- Two of these, face to face, clamp a left and a right landing leg under a drone's body.
- Datum: midway between the legs on the floor plate's lower face; x across, y along the body, z up. The joint between the two lies at y = 0.
- Legs: 16 mm tubes, splayed 23° from upright. Their axes meet the plate at x = ±14.5 mm, and each leg ends 5.8 mm short of it, measured along its axis.
- Floor plate: 1.5 mm thick, with a slot 12 mm along y and 3 mm wide at the datum, and 3.2 mm holes at (±20.5, ±12) mm. It is too weak to take the legs' bending.
- Landing: 40 N on the pair of legs, with the feet 70.5 mm outside the leg tops.
- Legs must come out for repair with hand tools.
- 12,000 a year; outdoors.

Each foot takes 20 N at 70.5 mm, so 1.4 N m tries to spread the legs. The plate mustn't carry that, so the sockets are joined directly. A channel links the two saddles, and with two halves back to back it becomes an I-beam 17 mm high and 16 mm wide. Its modulus of about 596 mm³ keeps the stress near 2.4 MPa.

I mould it in PA6-GF30. The saddles have 2 mm walls and cover 26 mm of the leg, with a shoulder that stops the tube. The joint face is set back 0.25 mm, so a pair closes on the legs and not on itself. M2.5 pinch screws on either side of each leg, with pockets for head and nut, let it out again.

Half a tongue, 1.3 mm high, enters the plate's slot and places the part. Two bosses with 2.4 mm pilot holes, 9.5 mm deep, take thread-forming screws from above.

CAD program (build123d, mm):

```python
"""Leg socket. Two saddles joined by a channel."""

import math
from build123d import *

SHEET = 1.5
BAY = 21
TOP_Z = 200                             # upper face of the top plate
ARM_Z = TOP_Z - SHEET - BAY / 2
BAY_FLOOR = ARM_Z - BAY / 2
BELLY_Z = BAY_FLOOR - SHEET
ROUTED_R = 0.8                          # rounds the bosses' corners
M25_CLEAR = 2.7
M3 = 3
EDGE_BREAK = 0.3
TUBE_D = 16
NUT_PLAY = 0.15
LEAD_IN = 0.5
DRAFT = 1
PILOT_D = 2.4
CLAMP_GAP = 0.5
SPLAY = 23
SKID_X = 85
SLEEVE_D = 20
SKID_Z = SLEEVE_D / 2
LEG_TOP_X = SKID_X - (BELLY_Z - SKID_Z) * math.tan(math.radians(SPLAY))
LEG_SPAN = (BELLY_Z - SKID_Z) / math.cos(math.radians(SPLAY))
LEG_L, TEE_FLOOR = 167, 7.5
SOCKET_FLOOR = LEG_SPAN - TEE_FLOOR - LEG_L
SOCKET_D, SOCKET_L, SOCKET_WAY = 20, 32, 13
YOKE_W, YOKE_H, YOKE_WALL, YOKE_WEB = 16, 17, 3, 4.5        # over both halves
BOSS_D, BOSS_H, BOSS_AT, BOSS_PILOT = 7, 11, (20.5, 12), 9.5
TONGUE_SLOT, TONGUE_PLAY, TONGUE_H = (12, 3), 0.2, 1.3      # locates the halves in the bottom plate
SOCKET_EAR_AT = 22
EAR_D, EAR_OUT, EAR_T = 8.4, 12, 10
EAR_NUT_SUNK, EAR_HEAD_SUNK, EAR_HEAD_D = 1.8, 1.4, 4.8     # the pinch screws are tightened to 0.25 N m
NUT_FLATS = 5
BELOW = (Align.CENTER, Align.CENTER, Align.MAX)
ABOVE = (Align.CENTER, Align.CENTER, Align.MIN)
SIDES = (1, -1)


def both_halves(points):
    """A whole outline from its +X half."""
    return points + [(-x, y) for x, y in reversed(points) if x]


BOSSES = [(side * BOSS_AT[0], BOSS_AT[1]) for side in SIDES]
LEG_AXES = [Rot(0, 0, 90 - 90 * side) * Pos(LEG_TOP_X, 0, 0) * Rot(0, -SPLAY, 0) for side in SIDES]     # in a socket: Z up along each leg
SOCKET_EARS = [Plane((side * EAR_OUT, 0, -SOCKET_EAR_AT), (-side, 0, 0), (0, -1, 0)).location for side in SIDES]


def pinch_ear(place):
    """A lug for an M2.5 screw along the Z of place; the leg lies toward +X."""
    with BuildPart(mode=Mode.PRIVATE) as ear:
        with BuildSketch():
            Circle(EAR_D / 2)
            Rectangle(EAR_D, EAR_D, align=(Align.MIN, Align.CENTER))
        extrude(amount=EAR_T / 2, taper=DRAFT)
        mirror(about=Plane.XY)
    return place * ear.part


def pinch_hole(place):
    """The screw's hole, with the nut's pocket below and the head's above."""
    with BuildPart(mode=Mode.PRIVATE) as hole:
        Cylinder(M25_CLEAR / 2, EAR_T)
        with BuildSketch(Plane.XY.offset(EAR_NUT_SUNK - EAR_T / 2)):
            RegularPolygon((NUT_FLATS + NUT_PLAY) / 2, 6, major_radius=False, rotation=30)
        extrude(amount=-EAR_T / 2)
        with Locations((0, 0, EAR_T / 2 - EAR_HEAD_SUNK)):
            Cylinder(EAR_HEAD_D / 2, EAR_T / 2, align=ABOVE)
    return place * hole.part


def socket_bore():
    """The room for a leg in its socket, up to its shoulder and on through the top; Z runs up along the leg."""
    seat, way, mouth = TUBE_D / 2, SOCKET_WAY / 2, -SOCKET_L
    with BuildPart(mode=Mode.PRIVATE) as bore:
        with BuildSketch(Plane.XZ):
            Polygon((0, mouth), (seat + LEAD_IN, mouth), (seat, mouth + LEAD_IN), (seat, -SOCKET_FLOOR), (way, -SOCKET_FLOOR), (way, way), (0, way), align=None)
        revolve(axis=Axis.Z)
    return bore.part


def boss_holes():
    """The pilot holes in the top of a socket, with their lead-ins."""
    with BuildPart(mode=Mode.PRIVATE) as holes:
        with Locations(*BOSSES):
            Cylinder(PILOT_D / 2, BOSS_PILOT, align=BELOW)
            Cone(PILOT_D / 2, M3 / 2, EDGE_BREAK, align=BELOW)
    return holes.part


lean, inner = math.tan(math.radians(SPLAY)), Plane.ZX.offset(CLAMP_GAP / 2)
with BuildPart() as half:
    with Locations(*[axis * Pos(0, 0, -SOCKET_L) for axis in LEG_AXES]):
        Cylinder(SOCKET_D / 2, SOCKET_L + SOCKET_D / 2, align=ABOVE)
    with BuildSketch(Plane.XZ):
        Polygon(*both_halves([(LEG_TOP_X + (YOKE_H - YOKE_WALL) * lean, YOKE_WALL / 2 - YOKE_H), (LEG_TOP_X, 0)]), align=None)
    extrude(amount=-YOKE_WEB / 2)
    with BuildSketch(Plane.XZ):
        Rectangle(2 * LEG_TOP_X, 2 * YOKE_WALL)
        with Locations((0, YOKE_WALL / 2 - YOKE_H)):
            Rectangle(2 * (LEG_TOP_X + (YOKE_H - YOKE_WALL) * lean), YOKE_WALL)
    extrude(amount=-YOKE_W / 2, taper=DRAFT)
    with BuildSketch(Plane.XZ), GridLocations(2 * BOSS_AT[0], 0, 2, 1):
        RectangleRounded(BOSS_D, 2 * BOSS_H, ROUTED_R)
    extrude(amount=-BOSS_AT[1] - BOSS_D / 2, taper=DRAFT)
    split(bisect_by=Plane.XY, keep=Keep.BOTTOM)
    with BuildSketch():
        SlotOverall(*(size - TONGUE_PLAY for size in TONGUE_SLOT), rotation=90)
    extrude(amount=TONGUE_H)
    chamfer(half.edges().group_by(Axis.Z)[-1], EDGE_BREAK)
    for axis in LEG_AXES:
        for ear in SOCKET_EARS:
            add(pinch_ear(axis * ear))
            add(pinch_hole(axis * ear), mode=Mode.SUBTRACT)
        add(axis * socket_bore(), mode=Mode.SUBTRACT)
    add(boss_holes(), mode=Mode.SUBTRACT)
    split(bisect_by=inner)

result = half.part
```
